This is the body of a high-vacuum tee: it carries the main flow and holds two side ports. Datum: where the port axes cross.

- One end enters a flange socket 65.4 mm across, whose floor is 77.5 mm from the datum. The flange's bore is 60 mm.
- The other end enters a reducer socket 62.5 mm across and 2 mm deep, floor also at 77.5 mm. The reducer is 65 mm outside, 60 mm inside.
- The ports sit opposite each other, square to the axis. One has a 32.8 mm spigot and a 35 mm shoulder, the other 13.3 and 15.5 mm. Both shoulders stop 32 mm from the axis.

Joints must be gas-tight, with no pocket open to the vacuum. Expect 1 bar outside, 150 °C bakes, 63 N·m at the flange end and a 200 N side push on the small port, 64 mm out. Yearly: 200.

The neighbours' bores and sockets point to drawn tube of 65 x 2.5 mm, here in 304L, which welds well. It is sawn, turned to 155 mm and milled for the ports. Bending gives 63,000 / 7,390 mm³ = 9 MPa at the flange end; the side push on the small port is to be tested.

Each joint gets one continuous weld, in the bore. At the reducer end I turn a spigot of 62.3 mm, 2.2 mm long. It is 0.2 mm longer than the socket is deep, so the joint closes at the bore and stays open to the air behind.

The port holes are 33 and 13.5 mm, 0.2 mm over their spigots. Spot faces 37 and 17.5 mm across give the shoulders a flat stop. They are only 0.5 mm deep, so each shoulder sits on two lands. A full ring under the 35 mm shoulder would lie 27.4 mm from the axis, inside the 30 mm bore radius.

The part in OpenSCAD (millimetres):

```openscad
// Main tube. Centred on z; the branch opens toward +x, the gas port toward -x.

$fn = 192;

EDGE = 0.5;  // outside chamfer on the end that enters the flange
BREAK = 0.3;  // small chamfer: lead-ins and broken edges
PLAY = 0.2;  // of a weld socket over a turned spigot
BORE = 60;
WALL = 2.5;
TUBE_D = BORE + 2 * WALL;
TUBE_L = 155;  // both ports lie at its middle
PORT_D = 33;  // hole for the branch's spigot
GAS_PORT_D = 13.5;  // hole for the small port's spigot
SEAT_W = 2;  // spot face round each port
SEAT_H = 32;  // from the main axis to the spot faces
STEP_D = 62.5;  // the cone's socket, at mid-wall
STEP_DEPTH = 2;
TUBE_SPIGOT_D = STEP_D - PLAY;
TUBE_SPIGOT_L = STEP_DEPTH + PLAY;  // the joint closes at the bore, and stays open to the air

eps = 0.01;

module tube() {
    rotate_extrude()
        polygon([
            [BORE / 2, -TUBE_L / 2],
            [TUBE_D / 2 - EDGE, -TUBE_L / 2],  // both ends clear their sockets' corners
            [TUBE_D / 2, -TUBE_L / 2 + EDGE],
            [TUBE_D / 2, TUBE_L / 2 - TUBE_SPIGOT_L],
            [TUBE_SPIGOT_D / 2, TUBE_L / 2 - TUBE_SPIGOT_L],  // spigot for the cone
            [TUBE_SPIGOT_D / 2, TUBE_L / 2 - BREAK],
            [TUBE_SPIGOT_D / 2 - BREAK, TUBE_L / 2],
            [BORE / 2, TUBE_L / 2],
        ]);
}

// port with its spot face, along +z from the main axis
module port(d) {
    cylinder(d = d, h = TUBE_D / 2);
    translate([0, 0, SEAT_H])
        cylinder(d = d + 2 * SEAT_W, h = TUBE_D / 2 - SEAT_H + eps);
}

difference() {
    tube();
    rotate([0, 90, 0]) port(PORT_D);
    rotate([0, -90, 0]) port(GAS_PORT_D);
}
```
